Six rows of fixed vanes in a turbomolecular pump stand below the blade rows of a one-piece rotor that is already in place, so each row must enter from the sides as two pieces, 7,200 pieces a year. With the seat as datum, the row has the space from −1.5 to 6.5 mm between turning parts up to 212 mm across, round a 120 mm rotor neck turning at 36,500 rpm; the blades lie at 16 to 28° to the plane of rotation, upper edge leading, and the vanes must lean the other way. The seat is a flat ring face, 214 to 219.3 mm across inside a 0.3 mm chamfer, and a second ring with a 220 mm lip comes down over the row and grips it with 80 kN, all in chlorine and fluorine gas.

At 20 vanes a piece, this makes 144,000 vanes a year, far too many to mill. Each half ring is therefore pressed from 0.6 mm sheet, with its vanes cut on three sides and bent up. 5052-H32 takes the bend, and nickel plating protects it from the gas.

- **Flat underside.** All vanes rise from the top of the sheet, so the half slides in over its seat.
- **Height.** It is 5 mm overall, which leaves 1.5 mm above and below.
- **Vanes.** They stand at 20°, within the blades' range. They widen outward, using the sheet between 2 mm spokes.
- **Inner ring.** It is 3 mm wide and clears the rotor neck by 1.2 mm.
- **Rim.** At 219.6 mm across it has 0.2 mm all round inside the lip. The grip presses it on the seat's flat with 80,000 N / 1,804 mm² = 44 MPa, well below yield.
- **Joint.** The two halves stand 0.5 mm apart, so they cannot jam.

CAD program (CadQuery, mm):

```python
"""Lower stator."""

import cadquery as cq
from math import cos, radians, sin, tan

EDGE = 0.5
TIP_R = 106
STEP_R = 110
RIM_R, NECK_GAP, VANE_RING, SPOKE_W, SLIT, HALF_GAP = STEP_R - 0.2, 1.2, 3, 2, 1, 0.5
HEIGHT, NECK, VANES, ANGLE, T = 5, 60, 40, 20, 0.6


def vane_sizes():
    """Near and far end of a window along its spoke, and the vane's width at each."""
    pitch, lean = radians(360 / VANES), radians(ANGLE)
    near, far = NECK + NECK_GAP + VANE_RING, (TIP_R + EDGE) * cos(pitch)
    narrow = (near + SLIT) * tan(pitch) - SPOKE_W - SLIT - 1.5 * T * lean
    return near, far, narrow, (HEIGHT - T * (2 - cos(lean))) / sin(lean)


def vane():
    """Bent up from its spoke on a radius of one thickness; it leans against the blades."""
    near, far, narrow, wide = vane_sizes()
    centre = (near + SLIT, SPOKE_W, 2 * T)
    length = far - near - 2 * SLIT
    lean = radians(ANGLE)
    bend = (
        cq.Workplane("XZ", origin=(near + SLIT, SPOKE_W, 0))
        .rect(length, T, centered=False)
        .revolve(ANGLE, (0, 2 * T, 0), (1, 2 * T, 0))
    )
    blade = (
        cq.Workplane(cq.Plane(centre, (1, 0, 0), (0, -sin(lean), cos(lean))))
        .workplane(offset=-2 * T)
        .polyline([(0, 0), (length, 0), (length, wide), (0, narrow)])
        .close()
        .extrude(T)
    )
    return bend.union(blade)


near, far, *_ = vane_sizes()
slope = tan(radians(360 / VANES))
spokes = [i * 360 / VANES for i in range(VANES // 2)]

half = (
    cq.Workplane("XY")
    .circle(RIM_R)
    .circle(NECK + NECK_GAP)
    .extrude(T)
    .intersect(
        cq.Workplane("XY", origin=(0, HALF_GAP / 2, 0))
        .box(2 * STEP_R, STEP_R, T, centered=(True, False, False))
    )
)
window = (
    cq.Workplane("XY")
    .polyline([(near, SPOKE_W), (far, SPOKE_W), (far, far * slope), (near, near * slope)])
    .close()
    .extrude(T)
)
piece = vane()

for angle in spokes:
    half = half.cut(window.rotate((0, 0, 0), (0, 0, 1), angle))
for angle in spokes:
    half = half.union(piece.rotate((0, 0, 0), (0, 0, 1), angle))

result = half
```
